Please design the piece that carries a small robot arm's shoulder on its turntable. Zero is the turntable's top face on its axis; y points rearward, x left.

Below: M3 threads in the turntable at radius 20.7 on the x and y axes. The turntable is 48 mm across, and a fixed ring surrounds it, with screw heads up to 0.9 mm. Four 2.4 mm high screw heads stand at (±8, ±18). Leads rise through an opening centred at (-13.9, 8), 7 mm radially by 11 mm.

Above: two shoulder brackets rest at z = 7.5. Their M4 screws come from above at (±8.5, -24.5), (5, -4) and (-8.5, -9.5). The brackets hold two servos that must be in line, so 2 mm dowels at (±7.5, -17.5) and (±3, 2.5) place them, each within 0.05 mm.

Each servo tilts the stand forward or back with up to 1.2 N m, 2.4 N m together; the stand turns with the arm. 2,000 a year.

The stand must bridge screw heads and leads, yet give the brackets a flat, exact seat. A solid block would bury the leads, so I use a 2 mm 5052-H32 plate on four bent legs.

The feet end at radius 24, within the turntable. Between the front and rear feet, 41.4 mm apart, 2.4 N m gives 58 N. With 7.2 mm from screw to knee, that bends a 6 mm wide leg to 104 MPa; the alloy yields at about 190 MPa. The side legs are 10 mm wide.

Two ears reach forward to the front screws, well above the fixed ring. The front leg drops between them with 1.2 mm on each side. A brake can't reach it there, so a forming die in a press bends the legs after laser cutting. The rear corners are cut back for the leads.

An M4 clinch nut needs 6.9 mm to every edge, and the ears leave 4.3 to 5 mm, so the plate itself is tapped. The dowels are pressed into reamed holes, made in one jig to hold the 0.05 mm.

The model, in build123d:

```python
"""Arm stand. z counts from the robot's floor: the turntable's top face, the brief's zero, is at z = 110.5. The cheeks are the two shoulder brackets."""

import math
from collections import namedtuple
from build123d import *

CUT = Mode.SUBTRACT
Z = Vector(0, 0, 1)
SIDES = (1, -1)  # left, right
SHEET, PLATE = 1.5, 2.0
PLATE_BEND = 2 * PLATE
M4 = 4.0
DOWEL_D = 2
BEARING_W = 6
BEARING_Z = 102.5
TABLE_Z = BEARING_Z + BEARING_W
STAND_TOP, STAND_FOOT_R = 118, 20.7
STAND_FEET = [(STAND_FOOT_R, 0), (0, STAND_FOOT_R), (-STAND_FOOT_R, 0), (0, -STAND_FOOT_R)]
CHEEK_SCREW, TIE_SCREW = (8.5, -24.5), (8.5, -9.5)  # the front screw of each cheek, and the right cheek's rear one
HEEL_SCREW = (5, -4)  # the left cheek's rear screw, which a key reaches between the upper arm's flanks
CHEEK_DOWELS = [(7.5, -17.5), (3, 2.5)]  # they bring the two servos in line
STAND_SCREWS = [CHEEK_SCREW, (-CHEEK_SCREW[0], CHEEK_SCREW[1]), HEEL_SCREW, (-TIE_SCREW[0], TIE_SCREW[1])]
STAND_DOWELS = [(s * x, y) for s in SIDES for x, y in CHEEK_DOWELS]
Eye = namedtuple("Eye", "u v r")  # the round end of a link, about its pivot


def round_eye(before, eye, after):
    """The two rounded corners that lead an outline round an eye, along its tangents."""
    angles = []
    for other, way in ((before, 1), (after, -1)):
        du, dv = other[0] - eye.u, other[1] - eye.v
        angles.append(math.atan2(dv, du) + way * math.acos(eye.r / math.hypot(du, dv)))
    quarter = (angles[1] - angles[0]) % math.tau / 4
    far = eye.r / math.cos(quarter)
    return [(eye.u + far * math.cos(a), eye.v + far * math.sin(a), eye.r) for a in (angles[0] + quarter, angles[0] + 3 * quarter)]


def outline(*corners):
    """A face through corners (u, v) or (u, v, radius), and round eyes."""
    if sum(a[0] * b[1] - b[0] * a[1] for a, b in zip(corners, corners[1:] + corners[:1])) < 0:
        corners = corners[::-1]
    corners = [c for a, b, d in zip(corners[-1:] + corners, corners, corners[1:] + corners[:1]) for c in (round_eye(a, b, d) if isinstance(b, Eye) else [b])]
    points, turns = [Vector(c[0], c[1]) for c in corners], []
    for k, (corner, p) in enumerate(zip(corners, points)):
        radius = corner[2] if len(corner) > 2 else 0
        back, on = (points[k - 1] - p).normalized(), (points[(k + 1) % len(points)] - p).normalized()
        half = math.radians(back.get_angle(on)) / 2
        setback = radius / math.tan(half)
        turns.append((p + back * setback, p + (back + on).normalized() * radius * (1 / math.sin(half) - 1), p + on * setback) if radius else (p,))
    edges = []
    for turn, following in zip(turns, turns[1:] + turns[:1]):
        if len(turn) > 1:
            edges.append(Edge.make_three_point_arc(*turn))
        if (following[0] - turn[-1]).length > 1e-6:
            edges.append(Edge.make_line(turn[-1], following[0]))
    return Face(Wire(edges))


def mirrored(*corners):
    """An outline that is symmetric about u = 0, from its half at +u."""
    return outline(*corners, *[(-c[0], *c[1:]) for c in corners[::-1]])


def strip(*path, t=SHEET):
    """The section of a folded sheet, whose metal lies to the right of the path."""
    points = [Vector(*p) for p in path]
    rights = [(b - a).normalized().cross(Z) for a, b in zip(points, points[1:])]
    near, far = [], []
    for p, a, b in zip(points, rights[:1] + rights, rights + rights[-1:]):
        turn, q = a.cross(b).Z, p + (a + b) * (t / (1 + a.dot(b)))
        radii = (0, 0) if abs(turn) < 1e-9 else (2 * t, t) if turn < 0 else (t, 2 * t)
        near.append((p.X, p.Y, radii[0]))
        far.append((q.X, q.Y, radii[1]))
    return outline(*near, *far[::-1])


def pattern(face, centres):
    return Sketch([Pos(*tuple(c)[:2]) * face for c in centres])


def disc(d, centre=(0, 0)):
    return Pos(*tuple(centre)[:2]) * Face(Wire.make_circle(d / 2))


def discs(d, centres):
    return pattern(disc(d), centres)


def level(z):
    """The plane at height z; a sketch on it is (x, y)."""
    return Plane.XY.offset(z)


foot, knee, ankle, toe = TABLE_Z + 2 * PLATE, 13.5, 16.5, STAND_FOOT_R - 2
flat = knee - PLATE_BEND * math.tan(math.atan2(STAND_TOP - foot, ankle - knee) / 2)
ear, gap, nose = CHEEK_SCREW[0] + 5, 4.2, CHEEK_SCREW[1] - 4.8
with BuildPart() as stand:
    extrude(level(STAND_TOP) * mirrored((gap, -flat), (gap, nose, 1), (ear, nose, 3), (ear, -6.5, 1), (flat, -6.5), (flat, 6), (5, flat - 4), (5, flat)), -PLATE)
    for angle, half in ((0, 5), (90, 3), (180, 5), (270, 3)):
        turn = Rot(0, 0, angle)
        extrude(turn * (Plane.XZ * strip((flat - 1, STAND_TOP), (knee, STAND_TOP), (ankle, foot), (toe, foot), t=PLATE)), half, both=True)
        extrude(turn * (level(foot) * outline((toe, -half), (STAND_FOOT_R + 3.3, -half, 2.9), (STAND_FOOT_R + 3.3, half, 2.9), (toe, half))), -PLATE)
    extrude(level(foot) * discs(3.2, STAND_FEET), -PLATE, mode=CUT)
    extrude(level(STAND_TOP) * discs(M4, STAND_SCREWS), -PLATE, mode=CUT)
    extrude(level(STAND_TOP) * discs(DOWEL_D, STAND_DOWELS), -PLATE, mode=CUT)

result = stand.part
```
